- Job: carries the post of a toy digger arm on its base and lets it swing 80°.
- Below it lies a slippery washer, 27 mm inside and 37 mm outside, on the base.
- Above it is the turntable, which rests on it.
- On the swing axis (the datum) stands a fixed bush of 4 mm diameter, on which it turns.
- Two post tenons, each 7 x 3 mm, come down through the turntable, centred 10.75 mm either side of the axis with their 3 mm along that line. They stick out 7 mm below the turntable. At least 3.5 mm must stay free below this part, because they also act as swing stops.
- Load: a tilting moment of up to 0.8 N m when the bucket jams.
- Indoors, with some sand and water drips.
- 5,000 a year.

The washer sets the outline: a 37 mm disc covers it fully and bears on a ring 5 mm wide. A moment of 0.8 N m puts about 800 / 18.5 = 43 N on the rim, which is little for plywood.

I laser-cut it from 3 mm plywood. That leaves 4 mm of tenon free below for the swing stops, and the tenons can be glued in.

The two mortises are 7.25 x 3.25 mm, giving 0.25 mm of play for glue. Their outer corners lie 12.9 mm from the axis, inside the washer's 13.5 mm, so the tenons pass down without touching it. Outside them 5.6 mm of wood remains to the rim.

The centre hole is 4.2 mm, a running fit on the 4 mm bush. Holes and mortises are cut in one set-up, so the post stands true to the axis.

The part in FreeCAD (millimetres):

```python
"""Bearing disc."""

import FreeCAD as App
import Part
from FreeCAD import Vector

T = 3  # birch plywood
FIT = 0.25  # play of a mortise, for wood glue
CUT = 0.1  # how far a cut edge may stray
SLOT = T + FIT
WASHER_H = 0.5
BUSH_D = 4
LONG_BUSH = 8
BORE = BUSH_D + 2 * CUT  # where plywood turns on a bush
SHORT_SPACER = 5
BEARING_D = 37
POST_TENON = 7
POST_IN = 2 * SHORT_SPACER + LONG_BUSH + WASHER_H

half = Part.makeCylinder(BEARING_D / 2, T / 2)
half = half.cut(Part.makeCylinder(BORE / 2, T / 2))
for y in (-(POST_IN + T) / 2, (POST_IN + T) / 2):
    corner = Vector(-(POST_TENON + FIT) / 2, y - SLOT / 2, 0)
    half = half.cut(Part.makeBox(POST_TENON + FIT, SLOT, T / 2, corner))

disc = half.fuse(half.mirror(Vector(0, 0, 0), Vector(0, 0, 1)))

result = disc
Part.show(result)
```
